The fixed core of a drone's outrunner motor: it carries the shaft's bearings and the stator, and bolts to the arm's end. Datum: the mounting deck, z = 0; mm.

- Deck: a recess of 15, a little over 1 deep, and four 3.4 holes on a 25 circle at 45°, screwed from below. The three motor leads go down 15.5 from the axis.
- Shaft: 4 mm, in a 12 x 4 bearing from z -1 to 3 and an 11 x 4 bearing from z 21 to 25. A loose spacer stands between the outer rings.
- Thrust: 18 N upward. It reaches the upper bearing's outer ring by way of the spacer.
- Stator: bore 15, from z 12 to 20, bonded on.
- Rotating bell: 47 outside, lower edge at z 4.7.
- Torque: 0.45 N m.
- Rain falls through the motor and must not collect on the deck.
- Needed: 480 a year.

Both bearings must share one axis, so I turn the base from 6061-T6 bar and bore both seats from below in one chucking. The upper bearing is the smaller. It passes the lower seat and an 11.2 mm relieved bore untouched, and presses only into its own 10.99 mm seat. A 1 mm lip above it takes the 18 N of thrust.

The boss is 14.96 mm for the stator, with a 16.5 mm shoulder at z 12 to set its height. A 15 mm spigot centres the base on the deck.

The flange is 46 mm across, but only its middle 31 mm touches the deck. Further out it stands 2 mm clear, so rain runs out underneath. Its top is at z 4, 0.7 mm below the bell. Four 13 mm holes, 15.5 mm from the axis, let air and water through, and one of them passes the leads. The four M3 threads lie between these holes and use the flange's full 4 mm.

CAD program (build123d, mm):

```python
"""Motor base. The upper bearing is the smaller, so it passes the lower seat and the relieved bore untouched.
The mounting deck is at z = -13 here (POD_TOP), so each height is 13 less than from the deck."""

import math
from build123d import *

RUN_FIT = 0.04
POD_TOP = -13
LEAD_R = 15.5
MOTOR_PCD, BASE_D, BASE_T, PILOT_D, PILOT_H, BASE_VENT_D = 25, 46, 4, 15, 1, 13
BASE_SEAT_D, BASE_RELIEF, STATOR_SEAT_D = 31, 2, 16.5  # rain runs out under the flange
STATOR_BORE = 15
STATOR_Z = -1
BEARING_604 = (4, 12, 4)
BEARING_694 = (4, 11, 4)
BEARING_Z = (-14, 8)
BASE_TOP = 13
LIP_D = 9
BEARING_PRESS = 0.01
BORE_RELIEF = 0.2


def polar(r, degrees):
    return r * math.cos(math.radians(degrees)), r * math.sin(math.radians(degrees))


def polygon(points):
    """A face through the points, whichever way round they run."""
    area = sum(a[0] * b[1] - b[0] * a[1] for a, b in zip(points, [*points[1:], points[0]]))
    return Face(Wire.make_polygon(points if area > 0 else points[::-1]))


def rod(d, start, end):
    """A cylinder between two points."""
    way = Vector(end) - Vector(start)
    return Solid.make_cylinder(d / 2, way.length, Plane(start, z_dir=way))


def post(d, at, z0, z1):
    return rod(d, (*at[:2], z0), (*at[:2], z1))


def turned(profile):
    """A solid of revolution about z from (radius, z) points."""
    with BuildPart() as piece:
        with BuildSketch(Plane.XZ):
            add(polygon(profile))
        revolve(axis=Axis.Z)
    return piece.part


MOTOR_SCREWS = [polar(MOTOR_PCD / 2, a) for a in (45, 135, 225, 315)]

(low_seat, seat), foot, deck = ((bearing[1] - BEARING_PRESS) / 2 for bearing in (BEARING_604, BEARING_694)), POD_TOP - PILOT_H, POD_TOP + BASE_T
pilot, boss, lip, eave = (PILOT_D - RUN_FIT) / 2, (STATOR_BORE - RUN_FIT) / 2, BEARING_Z[1] + BEARING_694[2], POD_TOP + BASE_RELIEF
free, step = (BEARING_694[1] + BORE_RELIEF) / 2, BEARING_Z[0] + BEARING_604[2] + BORE_RELIEF
with BuildPart() as base:
    add(turned([(low_seat, foot + 0.3), (low_seat + 0.3, foot), (pilot - 0.3, foot), (pilot, foot + 0.3), (pilot, POD_TOP), (BASE_SEAT_D / 2, POD_TOP), (BASE_SEAT_D / 2, eave),
                (BASE_D / 2, eave), (BASE_D / 2, deck - 0.5), (BASE_D / 2 - 0.5, deck), (STATOR_SEAT_D / 2, deck), (STATOR_SEAT_D / 2, STATOR_Z), (boss, STATOR_Z),
                (boss, BASE_TOP - 0.5), (boss - 0.5, BASE_TOP), (LIP_D / 2, BASE_TOP), (LIP_D / 2, lip), (seat, lip), (seat, BEARING_Z[1] + 0.5), (free, BEARING_Z[1] + 0.1),
                (free, step), (low_seat, step)]))
    add([post(3, at, POD_TOP, deck) for at in MOTOR_SCREWS], mode=Mode.SUBTRACT)
    add([post(BASE_VENT_D, polar(LEAD_R, a), POD_TOP, deck) for a in range(0, 360, 90)], mode=Mode.SUBTRACT)

result = base.part
```
